Under the frame of a spraying drone, a fitting holds the upper end of each rear landing leg, an 18 mm aluminium tube that must come out again when it is bent. From a datum on the frame's underside, straight above the centre of the tube's end, that end lies 21 mm down and the tube runs outward, dipping 39.8°; two M5 screws come down through the frame on the same line, 2 mm inward and 18 mm outward of the datum, and reach 9 mm below it. At rest the ground pushes up with 96 N, 89 mm outward from the datum and 124 mm to one side, which puts 15 N m on the fitting before any landing knock; it is rinsed daily, and 600 are needed a year.

The tube must be gripped hard yet come out, which calls for a split clamp. I mill it from 25 mm thick 6061: a flat outline, a sloping 18.1 mm bore and a saw cut.

The bore takes 24 mm of tube, with a 0.5 mm lead-in and 3.4 mm of wall each side. Even if all of the 15 N m bent the tube in its bore, the pair of forces over that depth would be about 900 N.

An M5 pinch screw crosses 14.5 mm below the tube's axis, clear in one jaw and threaded in the other. Greased and tightened to 4.5 N m, it pulls about 5 kN. The 1.5 mm slit is cut from below with a 100 mm saw and runs on past the bore's floor. If it stopped there, the solid end would hold the jaws apart.

A 63 mm saw cannot make the slit. It would sink 24 mm into the part, which leaves 7.5 mm from its centre to the jaws' lower face, and its 16 mm arbor alone needs 8 mm, its collars more. The 100 mm saw reaches the same depth with its centre 26 mm below that face: the collars clear, and 3 mm of metal is left under the inner frame screw's hole.

The top face is 39 mm long and has two M5 threads 10.5 mm deep for the frame screws.

The part in build123d (millimetres):

```python
"""Rear leg socket. Lies on its side: x outward along the leg, y up, from the datum on the frame's underside."""

import math
from build123d import *

AXIS_Z = 302  # the arms' axes above the floor
PLATE, FRAME_GAP = 2, 42
DECK = AXIS_Z - FRAME_GAP / 2  # top of the lower plate
BELLY = DECK - PLATE
PITCH = {3: 0.5, 4: 0.7, 5: 0.8, 6: 1.0}
CLEAR = {3: 3.4, 4: 4.5, 5: 5.5, 6: 6.6}
DOWN = (0, 0, -1)


def sin(degrees):
    return math.sin(math.radians(degrees))


def cos(degrees):
    return math.cos(math.radians(degrees))


def tan(degrees):
    return math.tan(math.radians(degrees))


def facing(at, way):
    """A place whose z points the given way."""
    return Plane(at, z_dir=way).location


def outline(corners):
    """A face from corners (x, y) or (x, y, radius)."""
    with BuildSketch() as sketch:
        with BuildLine():
            Polyline(*[c[:2] for c in corners], close=True)
        make_face()
        for x, y, radius in (c for c in corners if len(c) > 2):
            fillet(sketch.vertices().sort_by_distance((x, y, 0))[0], radius)
    face = sketch.sketch.face()
    return face if face.normal_at().Z > 0 else -face


def turned(outside, inside=()):
    """A body of revolution about z. Both profiles are (diameter, z), from the bottom up."""
    inside = inside or [(0, outside[0][1]), (0, outside[-1][1])]
    points = [(d / 2, z) for d, z in [*outside, *inside[::-1]]]
    with BuildPart() as body:
        with BuildSketch(Plane.XZ):
            with BuildLine():
                Polyline(*[p for p, q in zip(points, points[1:] + points[:1]) if p != q], close=True)
            make_face()
        revolve(axis=Axis.Z)
    return body.part


def drill_point(d):
    return d / 2 / tan(59)


def core_depth(size, depth):
    return round(depth + 3 * PITCH[size], 1)


def hole(at, way, d, depth, point=False):
    """Cuts a plain hole into the piece being built, from a point on its face."""
    add(facing(at, way) * turned([(d, 0), (d, depth), *([(0, depth + drill_point(d))] if point else [])]), mode=Mode.SUBTRACT)


def tapped(at, way, size, depth):
    """Cuts a blind tapped hole: the thread, and the core hole beyond it."""
    core, deep = size - PITCH[size], core_depth(size, depth)
    add(facing(at, way) * turned([(size, 0), (size, depth), (core, depth), (core, deep), (0, deep + drill_point(core))]), mode=Mode.SUBTRACT)


SKID_D = 18
SPLAY = 32
LEG_TOP_Z = 258
FRONT_SLOPE = 46
REAR_SLOPE = 49
LEG_SOCKET_W, LEG_DEPTH, LEG_SLIT, LEG_EAR, LEG_PINCH = 25, 24, 1.5, 20, (16, -14.5)
LEG_SAW, LEG_SAW_AT = 100, (LEG_DEPTH / 2, -LEG_EAR - 26)  # the slit runs on through the bore's floor, so that the jaws close on the tube; the saw's collars pass below the jaws
LEG_BORE, LEG_LEAD_IN, LEG_PINCH_SIZE = SKID_D + 0.1, 0.5, 5  # for drawn tube; the pinch screw is greased and takes 4.5 N m
LEG_THREAD = 10.5
LEG_SCREW_PITCH = 20
LEG_SOCKETS = {end: (slope, (x, x + LEG_SCREW_PITCH)) for end, slope, x in (("front", FRONT_SLOPE, -28), ("rear", REAR_SLOPE, -2))}  # slope, and the two screws from the tube's end


def leg_dip(end):
    return math.degrees(math.asin(sin(LEG_SOCKETS[end][0]) * cos(SPLAY)))


def on_leg(end, along, up):
    """A point of a socket's side view, from the tube's end."""
    dip = leg_dip(end)
    return (along * cos(dip) + up * sin(dip), LEG_TOP_Z - BELLY - along * sin(dip) + up * cos(dip))


def leg_socket_outline(end):
    first, last = LEG_SOCKETS[end][1]
    boss = [(*on_leg(end, LEG_DEPTH, LEG_SOCKET_W / 2), 1), (*on_leg(end, LEG_DEPTH, -LEG_EAR), 3), (*on_leg(end, 8, -LEG_EAR), 4)]
    if end == "front":
        return outline([(first - 7, 0, 1), (7, 0, 1), (*on_leg(end, 6, LEG_SOCKET_W / 2), 7), *boss, (-19, -16, 7), (first - 7, -16, 4)])
    return outline([(first - 12, 0, 1), (last + 7, 0, 1), *boss, (first - 12, -26, 4)])


end = "rear"

dip, half = leg_dip(end), LEG_SOCKET_W / 2
with BuildPart() as socket:
    extrude(leg_socket_outline(end), half, both=True)
    mouth = facing((*on_leg(end, LEG_DEPTH, 0), 0), (-cos(dip), sin(dip), 0))
    add(mouth * turned([(LEG_BORE + 2 * LEG_LEAD_IN, 0), (LEG_BORE, LEG_LEAD_IN), (LEG_BORE, LEG_DEPTH)]), mode=Mode.SUBTRACT)
    with BuildSketch():  # the slit, as the saw leaves it
        with Locations(on_leg(end, *LEG_SAW_AT)):
            Circle(LEG_SAW / 2)
    extrude(amount=LEG_SLIT / 2, both=True, mode=Mode.SUBTRACT)
    hole((*on_leg(end, *LEG_PINCH), half), DOWN, CLEAR[LEG_PINCH_SIZE], half)
    hole((*on_leg(end, *LEG_PINCH), 0), DOWN, LEG_PINCH_SIZE, half)
    for x in LEG_SOCKETS[end][1]:
        tapped((x, 0, 0), (0, -1, 0), 5, LEG_THREAD)

result = socket.part
```
